The wearer's left upper arm lies in a stiff shell that is open toward the ribs. A band round the outside closes it and keeps the arm in.

- Shell: 58 mm outside radius over the band's place, which is 56 mm long.
- The band is bonded to the shell at one spot only and closes on itself with hook and loop tapes, each 1 mm thick, sewn on by others.
- The wearer's helper opens and closes it with one hand, in gloves.
- It must suit thicker and thinner sleeves without a buckle against the ribs.
- Pull: about 100 N. Sweat and frequent washing.
- Ten a year.

Plain 50 mm webbing, 1.5 mm thick, fits the 56 mm place and spreads the pull over the sleeve. It is cut to length, so no tooling is needed.

The band goes once round at 58 mm radius, then climbs 3.5 mm over its own start: its own thickness and both tapes. From there it laps itself by 110 degrees, about 120 mm. That gives the hooks a long seat and leaves room to set the girth either way.

The last 18 mm run on straight as a bare tab. A gloved hand can take hold there and peel the joint open. Along the middle of the webbing the cut length is 369 + 3.5 + 119.5 + 18 = 510 mm.

The part in CadQuery (millimetres):

```python
"""Left arm band."""

import math
import cadquery as cq

SHELL_R = 58
WEBBING_W = 50
WEBBING_T = 1.5
TAPE_T, PULL_TAB = 1, 18  # hook and loop close every arm strap; a pull on its bare end opens it
BAND_LAP = 110


def polar(radius, angle, centre=(0, 0)):
    return centre[0] + radius * math.cos(math.radians(angle)), centre[1] + radius * math.sin(math.radians(angle))


LAP_STEP = WEBBING_T + 2 * TAPE_T

thickness = WEBBING_T
width = WEBBING_W

inner_r = SHELL_R
outer_r = SHELL_R + thickness
lap_inner_r = inner_r + LAP_STEP
lap_outer_r = outer_r + LAP_STEP

centre = (0, outer_r)
step_centre = (0, outer_r - LAP_STEP)
lap_end = BAND_LAP - 90  # angle at which the lap runs out into the pull tab
tab_outer = polar(PULL_TAB, BAND_LAP, polar(lap_outer_r, lap_end, centre))
tab_inner = polar(PULL_TAB, BAND_LAP, polar(lap_inner_r, lap_end, centre))

# Once round, up over its own start and both tapes, and on to its pull tab.
result = (
    cq.Workplane("XZ")
    # outer skin
    .moveTo(0, 0)
    .threePointArc(polar(outer_r, 45, centre), (-outer_r, centre[1]))
    .lineTo(-outer_r, step_centre[1])
    .threePointArc(polar(outer_r, 225, step_centre), (0, -LAP_STEP))
    .threePointArc(polar(lap_outer_r, (lap_end - 90) / 2, centre), polar(lap_outer_r, lap_end, centre))
    .lineTo(*tab_outer)
    # back along the inner skin
    .lineTo(*tab_inner)
    .lineTo(*polar(lap_inner_r, lap_end, centre))
    .threePointArc(polar(lap_inner_r, (lap_end - 90) / 2, centre), (0, thickness - LAP_STEP))
    .threePointArc(polar(inner_r, 225, step_centre), (-inner_r, step_centre[1]))
    .lineTo(-inner_r, centre[1])
    .threePointArc(polar(inner_r, 45, centre), (0, thickness))
    .close()
    .extrude(width / 2, both=True)
)
```
